A barrier pole at the corner of a landing pad stands out 19° above level and folds down by 109° to hang upright; this piece is its hinged foot. Datum is the hinge axis, with x outward and y up. Two fork cheeks stand 32 mm apart, with 6.3 mm holes at the hinge, at (-36, 43) and at (1, 22). An M6 screw makes the hinge. A 6 mm lock pin goes through the second hole with the pole out, and through the third with it folded. Between the cheeks a stop plate has its top at y = -13.65 and its outer end at x = -16. The pole is a tube of 31.75 mm with a 27.75 mm bore, to be bonded on, and its tip lies 470 mm from the hinge. Allow 147 N across the tip. Spray and hand use; 160 a year.

The foot joins a flat fork to a round tube, so I mill it from 6061-T6 plate. It is 31 mm thick, which leaves 0.5 mm at each cheek. A 27.4 mm spigot, 40 mm long, enters the tube with 0.35 mm for the epoxy.

A load of 147 N at the tip gives 147 × 447 = 66 N m at the spigot's root, or 33 MPa. The tail puts the lock hole 56 mm from the hinge, so the pin takes 147 × 470 / 56 = 1.2 kN; in double shear that is 22 MPa. With the pole folded the pin sits only 22 mm from the hinge, and the same load puts 147 × 470 / 22 = 3.1 kN on it, or 56 MPa, which a stainless pin still bears.

A flat heel meets the top of the stop plate when the pole is out, and the flat underside of the neck meets its end when folded. In both positions the lock holes then line up, so the user needn't search for them. These holes are 6.5 mm, looser than the 6.2 mm hinge hole, so that the pin goes in by hand.

The model, in CadQuery:

```python
"""Pole root. Turns about z at the origin, the pole along x. The lock pin in its tail carries it; it meets the stop plate where the pin's holes line up, set out and folded."""

import math
import cadquery as cq

CHEEK_T = 6.35
HINGE_BOSS = 20
LOCK_AT = (-36, 43)
POLE_PIN = 6
ROOT_HOLE = POLE_PIN + 0.2
LOCK_HOLE = POLE_PIN + 0.5
STOW_AT = (1, 22)  # the same pin goes in here to lock the folded pole, for transport, with the drives that level the pad switched off
POLE_RISE = 19
POLE_D = 31.75
POLE_WALL = 2
POLE_FROM = 23
SPIGOT_L = 40
POLE_FOLD = 90 + POLE_RISE
ROOT_T = 31
NECK = 16
HEEL = 45


def polar(r, degrees):
    return r * math.cos(math.radians(degrees)), r * math.sin(math.radians(degrees))


def turned(points, degrees):
    c, s = polar(1, degrees)
    return [(x * c - y * s, x * s + y * c) for x, y in points]


SPIGOT_D = POLE_D - 2 * POLE_WALL - 0.35  # room for the epoxy, and for the scatter of the tube's bore

level = lambda x, y: polar(math.hypot(x, y), math.degrees(math.atan2(y, x)) - POLE_RISE)
heel, tail = CHEEK_T - HINGE_BOSS, LOCK_AT[1] + 9
plan = [
    (POLE_FROM, -NECK),
    (POLE_FROM, NECK),
    (4, NECK + 5),
    level(LOCK_AT[0] + 7, tail),
    level(-HEEL, tail),
    level(-HEEL, heel),
    level(-NECK / 2, heel),
    (0, -NECK),
]
part = (
    cq.Workplane("XY")
    .polyline(plan)
    .close()
    .extrude(ROOT_T / 2, both=True)
    .edges("|Z")
    .filter(lambda e: e.Center().x < 10 and e.Center().y > -10)
    .fillet(7)
)
part = part.faces(">Z").workplane(origin=(0, 0, 0)).hole(ROOT_HOLE)
part = (
    part.faces(">Z")
    .workplane(origin=(0, 0, 0))
    .pushPoints([level(*LOCK_AT), level(*turned([STOW_AT], POLE_FOLD)[0])])
    .hole(LOCK_HOLE)
)
spigot = cq.Workplane("YZ", origin=(POLE_FROM, 0, 0)).circle(SPIGOT_D / 2).extrude(SPIGOT_L)

result = part.union(spigot)
```
